We need 100 of these a year, two for each humanoid robot. The part closes one side of the pelvis and carries the drive that swings the leg. The same part should serve left and right.

Datum: the hip axis x, with x = 0 in the robot's middle; angles run from +y (rear) toward +z (up).

- Drive: 126 mm diameter, front face at x = 68, ten M5 threads on a 114 mm circle. Its 75 mm output reaches x = 75.
- A deck and four ribs end at x = 58 with M4 threads. Deck: 60°, 90° and 120° at radius 88, and 90° at radius 77. Ribs: 180°, 240°, 300° and 330°, at both radii.
- The cover round the pelvis is 190 mm inside and ends at x = 66.
- The leg's bracket turns from x = 74 outward.

The drive peaks at 300 N m, and the leg adds up to 200 N m of sideways bending.

Everything here is round about the hip axis, so I turn the plate from 7075-T6 in two chuckings and then drill it.

The disc is 189.4 mm across, which leaves 0.3 mm all round inside the cover, and 8 mm thick. A hub 136 mm across rises to x = 73, 1 mm short of the leg's bracket. Inside it a 126.1 mm bore centres the drive over 10 mm of length, against a 5 mm lip with a 77 mm opening for the output. The ten M5 screws are countersunk in that lip. At the peak each passes 300 / (10 x 0.057) = 530 N.

The ribs at 180° and 330° have no partners at 0° and 210°, so holes only where needed would make a left and a right part. I drill full circles of twelve at both radii instead. The M4 heads sink 4.2 mm, flush with the disc, with 3.8 mm left beneath them.

CAD program (CadQuery, mm):

```python
"""Pelvis side."""

import cadquery as cq

WALL = 2.5
DRUM_D = 195
DRUM_HALF = 66
CLEARANCE = {4: 4.5, 5: 5.5}  # ISO 273 medium
COUNTERBORE = {4: 7.6}
SUNK_HEAD = 2.24

# The hip drive
OD = 126
HEAD_D = 75  # output flange
FRONT_PCD = 114

PELVIS_HALF = 58
PITCH_FACE = 68
PELVIS_PCDS = (176, 154)

rim = (DRUM_D - 2 * WALL - 0.6) / 2
seat = (OD + 0.1) / 2
boss = (OD + 10) / 2
opening = (HEAD_D + 2) / 2
front = PITCH_FACE + 5

# Profile of (place along x, radius), with its chamfers
plate = (
    cq.Workplane("XY")
    .polyline([
        (PELVIS_HALF, seat + 0.5),
        (PELVIS_HALF, rim),
        (DRUM_HALF - 0.5, rim),
        (DRUM_HALF, rim - 0.5),
        (DRUM_HALF, boss),
        (front - 1, boss),
        (front, boss - 1),
        (front, opening),
        (PITCH_FACE, opening),
        (PITCH_FACE, seat),
        (PELVIS_HALF + 0.5, seat),
    ])
    .close()
    .revolve(360, (0, 0, 0), (1, 0, 0))
)

# Countersunk screws into the drive's front face
plate = (
    plate.copyWorkplane(cq.Workplane("YZ", origin=(front, 0, 0)))
    .polarArray(FRONT_PCD / 2, 90, 360, 10)
    .cskHole(CLEARANCE[5], SUNK_HEAD * 5, 90)
)

# Counterbored screws into the pelvis
for pcd in PELVIS_PCDS:
    plate = (
        plate.copyWorkplane(cq.Workplane("YZ", origin=(DRUM_HALF, 0, 0)))
        .polarArray(pcd / 2, 0, 360, 12)
        .cboreHole(CLEARANCE[4], COUNTERBORE[4], 4.2)
    )

result = plate
```
